This is the clear front of a plush cat's eye. A flat round screen shows the iris behind it, and the eye should look like a wet, bulging one from the side too.

Datum is the inner face of the 2 mm front wall that holds it. The wall's hole is 16.8 mm across. Over a 110° sector it widens to 18.9 mm for the collar of a trim ring, which ends at the datum. The trim's front is 3.75 mm in front of the datum.

Behind, a foam ring of 21 mm outside and 15 mm bore fills the space up to the screen, whose glass is 2.45 mm behind the datum. The pocket there is 21.2 mm across.

Fingers may pull the eye outward with 90 N. It meets lint and keys in a bag. Yearly need: 100,000.

Acrylic suits a piece that must stay clear and resist scratches, and injection moulding gives both curved faces in one shot.

The pull decides the back. A flange 20.8 mm across and 1.1 mm thick sits behind the wall and overlaps the hole by 2 mm, or 0.95 mm in the collar's sector. At 90 N its root carries 90 / (π × 16.6) = 1.7 N/mm and bends at roughly 9 to 14 MPa, so the eye can't come out even if the glue fails. The flange also presses the foam to 1.35 mm, which keeps lint off the screen, and it hides the gate.

The skirt is 16.5 mm across and rises 3.6 mm, with slight draft. The dome adds 4.5 mm, so it stands 4.35 mm proud of the trim. The wall is 1.2 mm at the skirt and 2.2 mm at the crown.

The model, in CadQuery:

```python
"""Eye dome."""

import math
import cadquery as cq

DOME_D, DOME_RISE, DOME_SKIRT, DOME_WALL, DOME_CROWN = 16.5, 4.5, 3.6, 1.2, 2.2
FLANGE_D, FLANGE_T = 20.8, 1.1
ROOT_R = 0.3
DRAFT = 1.5
SLOPE = math.tan(math.radians(DRAFT))


def cap_mid(rim_r, rim_z, crown_z):
    """Point halfway along the arc from the crown on the axis to the rim."""
    half = math.atan((crown_z - rim_z) / rim_r)
    radius = rim_r / math.sin(2 * half)
    return radius * math.sin(half), crown_z - radius * (1 - math.cos(half))


r, top = DOME_D / 2, DOME_SKIRT + DOME_RISE
foot = r + DOME_SKIRT * SLOPE / 2
inner_r, inner_z, inner_top = r - DOME_WALL, DOME_SKIRT - 0.6, top - DOME_CROWN

result = (
    cq.Workplane("XZ")
    .moveTo(inner_r, inner_z)
    .lineTo(foot - DOME_WALL, -FLANGE_T)
    .lineTo(FLANGE_D / 2, -FLANGE_T)
    .lineTo(FLANGE_D / 2, -ROOT_R)
    .lineTo(FLANGE_D / 2 - ROOT_R, 0)
    .lineTo(foot, 0)
    .lineTo(r, DOME_SKIRT)
    .threePointArc(cap_mid(r, DOME_SKIRT, top), (0, top))
    .lineTo(0, inner_top)
    .threePointArc(cap_mid(inner_r, inner_z, inner_top), (inner_r, inner_z))
    .close()
    .revolve(360, (0, 0, 0), (0, 1, 0))
)
```
